Signal lights at the corners of a warehouse robot must be seen from the end and from the side, as an even glow without bright dots. This is the cover for two diagonally opposite corners, 3,000 a year.

Positions are from the robot's upright middle axis and the floor:
- Light board: its outer face is 498 mm from the axis, facing 40 degrees to the left of straight back. Two tapping screws of 2.9 mm come from behind it, at heights of 92 and 206 mm, 14 mm toward the flank. The cover must carry the board.
- End panel, to which the cover is bonded: outside radius 531 mm at height 58, leaning in to 520 at 209, then sloping in to 494 at 234. The flank is flat, 414 mm from the middle plane at height 58 and 200 mm from the axis toward the end. From there it leans in 3 degrees upward and 1 degree toward the end.
- Panel windows, cut along the robot's length and measured as seen from straight behind: two level slots, 100 x 12 and 100 x 11 mm, at heights of 92 and 206, with their middles 332 and 329 mm from the middle plane, and an upright one of 11 x 84 near the corner, with its middle at 394 mm and height 149.
- The robot gets knocked.

I mould it in opal polycarbonate, which is tough and spreads the light of single LEDs. It is a 3.5 mm skin that follows the panel's outside, so its back lies flat on the panel for the bond.

The outline is a C, 207 mm long and 142 mm high. Its two arms cover the level slots. Its back covers the upright slot and wraps round the corner on to the flank, so the light is seen from both directions. All edges have 0.6 degrees of draft, square to the board, so the mould opens in one direction.

Two bosses behind the arms pass through the slots and stand on the board's face. The panel leans in toward the top, so the lower boss is the longer one. Their tapered 2.4 mm pilot holes, 26 and 19 mm deep, take the tapping screws directly, and the board needs no bracket.

CAD program (CadQuery, mm):

```python
"""Left lens. The origin is on the light board's outer face, 498 mm from the robot's axis and 149 mm above the floor; z points outward, y up and -x toward the flank."""

import math
import cadquery as cq

LENGTH = 1095
WIDTH = 830
CLEARANCE = 25  # under the frame
SILL_Z = 58
FLANK_X, FLANK_LEAN, WING_TOE = 414, 3, 1  # half width at the sill; the flanks lean in, and the end panels' wings toe in for draft
CROWN, DOME, SHOULDER, CREASE, FOOT = (370, 270), (440, 255), (494, 234), (520, 209), (531, SILL_Z)  # radius and height, down the body
SHOULDER_BLEND, CREASE_BLEND, EDGE_BLEND = 50, 18, 12
CHEEK_Y = 200
LIGHT_BEARING, LIGHT_Z, LIGHT_BOARD_R, LENS_T = 40, 149, 498, 3.5
LENS_OUTLINE = [(-84, -66, 6), (124, -71, 18), (124, 71, 24), (10, 73, 600), (-74, 67, 14), (-88, 49, 4), (64, 48, 9), (64, -41, 9), (-84, -47, 6)]  # u, v, corner radius
LIGHT_ARM_V, LIGHT_SCREW_U = 57, 14
TAPPING_PILOT = 2.4
SIDES = (-1, 1)


def sin(degrees):
    return math.sin(math.radians(degrees))


def cos(degrees):
    return math.cos(math.radians(degrees))


def tan(degrees):
    return math.tan(math.radians(degrees))


def round_corners(sketch, corners):
    """Fillets the sketch's corners (x, y, radius)."""
    for x, y, radius in corners:
        sketch = sketch.reset().vertices(cq.selectors.NearestToPointSelector((x, y, 0))).fillet(radius)
    return sketch.reset()


def rounded_outline(points):
    """A face through corners (x, y, radius)."""
    corners = [p[:2] for p in points]
    return round_corners(cq.Sketch().polygon(corners + corners[:1]), points)


def light_plane(radius):
    """The plane of a rear corner light, facing out."""
    normal = cq.Vector(sin(LIGHT_BEARING), -cos(LIGHT_BEARING), 0)
    return cq.Plane(normal * radius + cq.Vector(0, 0, LIGHT_Z), cq.Vector(0, 0, 1).cross(normal), normal)


def skin(grow=0.0, toe=0):
    """The body's outer form, grown or shrunk all round; with toe its flanks close in toward the rear."""
    hem = (FOOT[0] + (FOOT[0] - CREASE[0]) * FOOT[1] / (CREASE[1] - FOOT[1]), 0)
    dome = cq.Edge.makeThreePointArc(cq.Vector(CROWN), cq.Vector(DOME), cq.Vector(SHOULDER))
    bevel = (cq.Vector(CREASE) - cq.Vector(SHOULDER)).normalized()
    wall = (cq.Vector(hem) - cq.Vector(CREASE)).normalized()
    start, half, end = (dome.tangentAt(t) for t in (0, 0.5, 1))
    ways = [(CROWN, start, start), (dome.positionAt(0.5), half, half), (SHOULDER, end, bevel), (CREASE, bevel, wall), (hem, wall, wall)]
    crown, middle, shoulder, crease, hem = (cq.Vector(p) + cq.Vector(0, 0, grow / (1 + a.dot(b))).cross(a + b) for p, a, b in ways)
    section = (
        cq.Sketch()
        .arc(crown, middle, shoulder)
        .segment(shoulder, crease)
        .segment(crease, hem)
        .segment(hem, cq.Vector(0, hem.y, 0))
        .segment(cq.Vector(0, hem.y, 0), cq.Vector(0, crown.y, 0))
        .close()
        .assemble()
    )
    section = round_corners(
        section,
        [(shoulder.x, shoulder.y, SHOULDER_BLEND + grow), (crease.x, crease.y, CREASE_BLEND + grow)],
    )
    form = cq.Workplane("YZ").placeSketch(section).revolve(360, (0, 0, 0), (0, 1, 0))
    for side in SIDES:
        flank = cq.Plane((side * FLANK_X, -CHEEK_Y, SILL_Z), normal=(side, -tan(toe), tan(FLANK_LEAN)))
        form = form.cut(
            cq.Workplane(flank).workplane(offset=grow).box(2 * LENGTH, 2 * LENGTH, WIDTH, centered=(True, True, False))
        )
    return (
        form.faces("%PLANE")
        .filter(lambda f: abs(f.normalAt().x) > 0.9)
        .edges()
        .filter(lambda e: e.Center().z > CLEARANCE)
        .fillet(EDGE_BLEND + grow)
    )


def make_right_lens():
    """Stands on the plane of its light board."""
    to_board = cq.Location(light_plane(LIGHT_BOARD_R)).inverse
    outer, inner, middle = (
        cq.Workplane(obj=skin(grow, WING_TOE).val().moved(to_board)) for grow in (LENS_T, 0, LENS_T / 2)
    )
    lens = (
        cq.Workplane("XY", origin=(0, 0, -25))
        .placeSketch(rounded_outline(LENS_OUTLINE))
        .extrude(70, taper=0.6)
        .intersect(outer)
        .cut(inner)
    )
    for side, depth in ((-1, 26), (1, 19)):  # two bosses carry the light board
        foot = cq.Vector(LIGHT_SCREW_U, side * LIGHT_ARM_V, 0)
        boss = cq.Workplane(obj=cq.Solid.makeCone(3, 3.4, 40, foot)).intersect(middle)
        pilot = cq.Solid.makeCone(TAPPING_PILOT / 2, TAPPING_PILOT / 2 - depth * tan(0.5), depth, foot)
        lens = lens.union(boss).cut(cq.Workplane(obj=pilot))
    return lens


right = make_right_lens()

result = right.mirror("YZ")
```
